The cylinder of a robot-carried pipette screws up into an M14 x 1 hole through a 10 mm thick frame foot, whose lower face is the datum. An 8 mm piston, level with the datum when raised, travels 27 mm down through it and must be sealed by an 8 x 1 mm O-ring within the foot; disposable tips of 6.6 mm bore seal on a 5 x 1 mm O-ring 49.5 mm below the datum, and a 4 mm ejector plate rests against the cylinder 42 mm below it, passing up to 180 N when a tip is pressed on. An M5 pressure sensor with a 10 mm sealing face must read the air in the tip and point in a set direction; 25 are needed a year.

Seal, bore and nozzle must share one axis, so I turn them in one piece from 303 bar and ream the bore to 8.1 mm. The body is 16 mm in diameter. Its shoulder seats on the foot above, and its lower face takes the ejector plate.

The piston's O-ring sits in an internal groove 6 mm above the datum, squeezed by 15%. The bore ends 28 mm below the datum, 1 mm beyond the piston's lowest point, to keep dead air small. A 2.5 mm airway continues through the 6.5 mm nozzle, which ends at 53 mm. The ring in its groove stands about 7 mm across, so it grips the 6.6 mm tip.

Two flats, 12 mm apart, take a spanner, and one carries the sensor port, which cuts into the airway. Where a thread comes tight is not predictable. The barrel is therefore screwed home and marked first, and the flats and port are cut to the mark.

The part in CadQuery (millimetres):

```python
"""Barrel, nozzle down. The datum, the lower face of the frame's foot, is at z = -70."""

import cadquery as cq

PIPETTE_WINDOW = (-18, -60)
PIPETTE_FOOT = -70
PISTON_D = 8
PISTON_STROKE = 21
EJECT_STROKE = 6
BARREL_D, BARREL_END, BARREL_FLATS, FLATS_TOP, SENSOR_Z = 16, -112, 12, -100, -106
NOZZLE_END = -123
NOZZLE_D = 6.5
TIP_SEAL_D = 5
TIP_SEAL_Z = -119.5
RING_GROOVE = 1.5
PITCH = {5: 0.8}


def turned(points):
    """Revolves (radius, z) about an upright axis."""
    return cq.Workplane("XZ").polyline(points).close().revolve(360, (0, 0), (0, 1))


def tap(size, start, thread, depth):
    """A tapped hole towards -x; a thread is drawn at its major diameter."""
    face = cq.Workplane("YZ", origin=start)
    core = face.circle((size - PITCH[size]) / 2).extrude(-depth)
    return core.union(face.circle(size / 2).extrude(-thread))


PISTON_TRAVEL = PISTON_STROKE + EJECT_STROKE
PISTON_END = PIPETTE_FOOT
SEAL_Z = PIPETTE_WINDOW[1] - 4
BORE_END, AIR_WAY = PISTON_END - PISTON_TRAVEL - 1, 2.5
BARREL_SHAPE = [
    (AIR_WAY / 2, NOZZLE_END),
    (NOZZLE_D / 2 - 0.7, NOZZLE_END),
    (NOZZLE_D / 2, NOZZLE_END + 1.5),
    (NOZZLE_D / 2, BARREL_END),
    (BARREL_D / 2 - 0.5, BARREL_END),
    (BARREL_D / 2, BARREL_END + 0.5),
    (BARREL_D / 2, PIPETTE_FOOT),
    (6.3, PIPETTE_FOOT),
    (6.3, PIPETTE_FOOT + 2),
    (7, PIPETTE_FOOT + 2),
    (7, PIPETTE_WINDOW[1] - 0.7),
    (6.3, PIPETTE_WINDOW[1]),
    (PISTON_D / 2 + 0.05, PIPETTE_WINDOW[1]),
    (PISTON_D / 2 + 0.05, SEAL_Z + RING_GROOVE / 2),
    (PISTON_D / 2 + 0.85, SEAL_Z + RING_GROOVE / 2),
    (PISTON_D / 2 + 0.85, SEAL_Z - RING_GROOVE / 2),
    (PISTON_D / 2 + 0.05, SEAL_Z - RING_GROOVE / 2),
    (PISTON_D / 2 + 0.05, BORE_END),
    (PISTON_D / 2 - 0.05, BORE_END),
    (PISTON_D / 2 - 0.05, BORE_END - 1),
    (AIR_WAY / 2, BORE_END - 1),
]
SENSOR_PORT = tap(5, (BARREL_FLATS / 2, 0, SENSOR_Z), 5.3, 7.7)

tip_groove = turned([(r, TIP_SEAL_Z + s * RING_GROOVE / 2) for r, s in ((TIP_SEAL_D / 2, -1), (NOZZLE_D, -1), (NOZZLE_D, 1), (TIP_SEAL_D / 2, 1))])

# flats for the spanner and the sensor's seal
flats = (
    cq.Workplane("XY", origin=(0, 0, BARREL_END))
    .pushPoints([(s * (BARREL_FLATS / 2 + BARREL_D) / 2, 0) for s in (-1, 1)])
    .rect(BARREL_D - BARREL_FLATS / 2, 2 * BARREL_D)
    .extrude(FLATS_TOP - BARREL_END)
)

result = turned(BARREL_SHAPE).cut(tip_groove).cut(flats).cut(SENSOR_PORT)
```
